The fuselage of a 730 kg unmanned aircraft hangs from its wing on bolts. At four of them the wing's fitting stands above the fuselage rail, and the space between has to be filled so that the bolt can be tightened hard.

Measured up from the rail's top:

- Rail: aluminium, with a flat 52 mm wide. The bolt stands 20 mm from its inner edge.
- Wing fitting: aluminium, 20 mm wide, with its underside at 38 mm.
- Bolt: M10, tightened to 25 kN.
- In flight at 3 g the fuselage pulls up to 5.4 kN at each bolt. The joint must not open.
- A thin skin between the two can be cut away for it.
- 48 a year.

The bolt's preload keeps the joint shut, since 25 kN is well above the 5.4 kN that flight brings. The post only has to carry that preload without settling, so it is a thick-walled sleeve.

I make it 24 mm outside with an 11 mm bore for M10. The wing fitting is 20 mm wide, so the sleeve overhangs it slightly on two sides, and about 297 mm² bear. That gives 84 MPa, under a third of the yield of 6061-T6. On the rail it stays 8 mm inside the flat's inner edge.

Its length is 38 mm. All four should match closely, or the wing would rock before the bolts pull down. Turned ends give that more easily than sawn tube. The outer edges have 0.5 mm chamfers. Aluminium suits both neighbours and makes no corrosion couple with them. The steel bolt still makes one with the sleeve where rain can run down it, so its shank is coated with corrosion-inhibiting compound when it goes in.

The part in CadQuery (millimetres):

```python
"""Saddle post."""

import cadquery as cq

COVER_RIM_Z = 1036
WING_Z = 1066

CLEARANCE = {3: 3.4, 4: 4.5, 4.2: 4.8, 5: 5.5, 6: 6.6, 8: 9, 10: 11, 12: 13.5}


def sleeve(bore, outside, length):
    return (
        cq.Workplane("XY")
        .circle(outside / 2)
        .extrude(length)
        .faces("<Z or >Z")
        .edges()
        .chamfer(0.5)
        .cut(cq.Workplane("XY").circle(bore / 2).extrude(length))
    )


POST_D = 24
SADDLE_FOOT = 8
POSTS = {"Saddle post": WING_Z + SADDLE_FOOT - COVER_RIM_Z}


def make_post(name):
    return sleeve(CLEARANCE[10], POST_D, POSTS[name])


result = make_post("Saddle post")
```
